- Sits loose on a toy robot's upright 4 mm shaft, once as the neck and once at the chest. The toy cranes of the range use it as a cord pulley.
- Datum: the shaft axis.
- As the neck, it rests on a flat strip 11.8 mm wide and keeps the hub of the head wheel, 7.6 mm across, 5 to 7 mm above it. The head weighs 0.6 N and is turned by hand.
- At the chest, the end of a bolt stands 15.8 mm from the axis.
- Cord up to 1.5 mm thick must stay in place on it.
- Needed: 100,000 a year, two to a robot.

Loads are tiny and the shape is round with a groove, so moulding in ABS gives it finished and coloured in one shot. The groove is an undercut, which two slides form.

At 24 mm across, the pulley passes the bolt end with 3.8 mm to spare. It is 6 mm thick, within the neck's 5 to 7 mm. The groove is 3.6 mm wide at the rim and 2 mm deep, narrowing to a 1.2 mm floor, so a 1.5 mm cord lies below the lips.

A solid body would be thick in the middle and sink as it cools. Both faces are therefore dished by 2 mm, which leaves a 2 mm web, a rim at least 1.25 mm thick under the groove and a hub wall of 1.35 mm. The dish walls have 3° of draft.

Hub and rim end level, so the pulley stands flat on the strip, and the 7 mm hub carries the wheel. The 4.3 mm bore turns freely on the shaft.

The model, in build123d:

```python
"""Medium pulley."""

from math import radians, tan
from build123d import *

HOLE = 4.3  # clears M4 and the 4 mm shafts after coating
PULLEY, PULLEY_LIP, PULLEY_FLOOR, PULLEY_HUB_D = 6, 1.2, 1.2, 7
MEDIUM_D, MEDIUM_ROOT_D, MEDIUM_DISH_D, MEDIUM_WEB = 24, 20, 17.5, 2
DRAFT = 1
ROOT_R = 0.5
diameter = MEDIUM_D
root = MEDIUM_ROOT_D
dish = MEDIUM_DISH_D
web = MEDIUM_WEB

middle, depth = PULLEY / 2, (PULLEY - web) / 2
lean = depth * tan(radians(3 * DRAFT))
with BuildPart() as pulley:
    with BuildSketch(Plane.XZ) as half:
        Polygon(
            (HOLE / 2, 0),
            (PULLEY_HUB_D / 2, 0),
            (PULLEY_HUB_D / 2 + lean, depth),
            (dish / 2 - lean, depth),
            (dish / 2, 0),
            (diameter / 2, 0),
            (diameter / 2, PULLEY_LIP),
            (root / 2, middle - PULLEY_FLOOR / 2),
            (root / 2, middle),
            (HOLE / 2, middle),
            align=None,
        )
        corners = half.vertices().filter_by_position(Axis.Y, 0, middle, inclusive=(False, False))
        fillet(corners.filter_by(lambda corner: corner.X < diameter / 2 - ROOT_R), ROOT_R)
    revolve(axis=Axis.Z)
    mirror(about=Plane.XY.offset(middle))

result = pulley.part
```
